A grease cylinder pushes the idler wheel backward to tighten a crawler's track. Four M12 bolts hold the cylinder to the hull's side wall, but they mustn't carry its thrust. Give it something to push against.

Take the cylinder's front end face as datum. Its base is 132 mm high and 12 mm thick, flat on the wall, with corners of 8 mm radius. On it stands a body 72 mm high that reaches 70 mm out from the wall, with its thrust axis 34 mm out. The wall is 12.7 mm steel plate. The relief valve opens at 550 bar on a 50 mm ram, so the thrust is 108 kN at most. The place is packed with mud and stones. 24 a year.

The part only has to stand in the way of 108 kN, so it is a plain block, plasma-cut from S355 plate and welded to the wall.

It is as high as the cylinder's base, 132 mm, and 25.4 mm thick. Above the 12 mm base it therefore also bears on the body, which brings the push nearer to the thrust axis. The contact is about 116 x 12 + 72 x 13 = 2,330 mm², so the pressure is 46 MPa.

The length of 50 mm is there for the weld. The edge that touches the cylinder must stay free of a bead, which leaves 50 + 132 + 50 = 232 mm. With a throat of 8 mm that carries 108 kN at 58 MPa in shear. At worst the push sits at the block's outer edge, 25.4 mm off the wall, and tips the block over its far end with 2.74 kNm. The two 50 mm side welds hold it down. The pull in them grows from nothing at the far end to 2.74 kNm / (2 x 8 x 50² / 3 mm³) = 206 MPa next to the cylinder. Together that makes 214 MPa, and a fillet weld on S355 may take about 240 MPa. A throat of 6 mm would reach 285 MPa, which is too much.

The thrust axis still lies above the block, so the cylinder tends to tip, and its four bolts hold it down. The corners have a 5 mm radius. No machining is needed: a cut edge is flat enough to push on.

CAD program (build123d, mm):

```python
"""Adjuster stop. x runs forward from the cylinder's rear end, so its front end face, the datum, lies at x = 210; y runs up from mid-height, z is the thickness."""

import math
from build123d import *

T25 = 25.4


def polar(radius, angle, centre=(0, 0)):
    return (centre[0] + radius * math.cos(math.radians(angle)), centre[1] + radius * math.sin(math.radians(angle)))


def heading(a, b):
    return math.degrees(math.atan2(b[1] - a[1], b[0] - a[0]))


def rectangle(x0, x1, y0, y1, radius=0):
    return [(x0, y0, radius), (x1, y0, radius), (x1, y1, radius), (x0, y1, radius)]


def tan(angle):
    return math.tan(math.radians(angle))


ADJUSTER_L = 210


def turn_at(a, p, b):
    """Degrees to the left at p, on the way from a to b."""
    return (heading(p, b) - heading(a, p) + 180) % 360 - 180


def corner(a, p, b):
    """The point p, or start, middle and end of the arc that rounds it with its third number."""
    if len(p) < 3 or not p[2]:
        return [tuple(p[:2])]
    turn = turn_at(a, p, b)
    left, back = math.copysign(90, turn), p[2] * tan(abs(turn) / 2)
    start = polar(-back, heading(a, p), p)
    return [start, polar(p[2], heading(a, p) - left + turn / 2, polar(p[2], heading(a, p) + left, start)), polar(back, heading(p, b), p)]


def outline(points, on=Plane.XY):
    """A sketch through corners (x, y) or (x, y, radius)."""
    corners = [corner(points[k - 1], p, points[(k + 1) % len(points)]) for k, p in enumerate(points)]
    with BuildSketch(on) as sketch:
        with BuildLine():
            for here, after in zip(corners, corners[1:] + corners[:1]):
                if len(here) == 3:
                    ThreePointArc(*here)
                if math.dist(here[-1], after[0]) > 1e-6:
                    Line(here[-1], after[0])
        make_face()
    return sketch.sketch


with BuildPart() as piece:
    extrude(outline(rectangle(ADJUSTER_L, ADJUSTER_L + 50, -66, 66, 5)), amount=T25)

result = piece.part
```
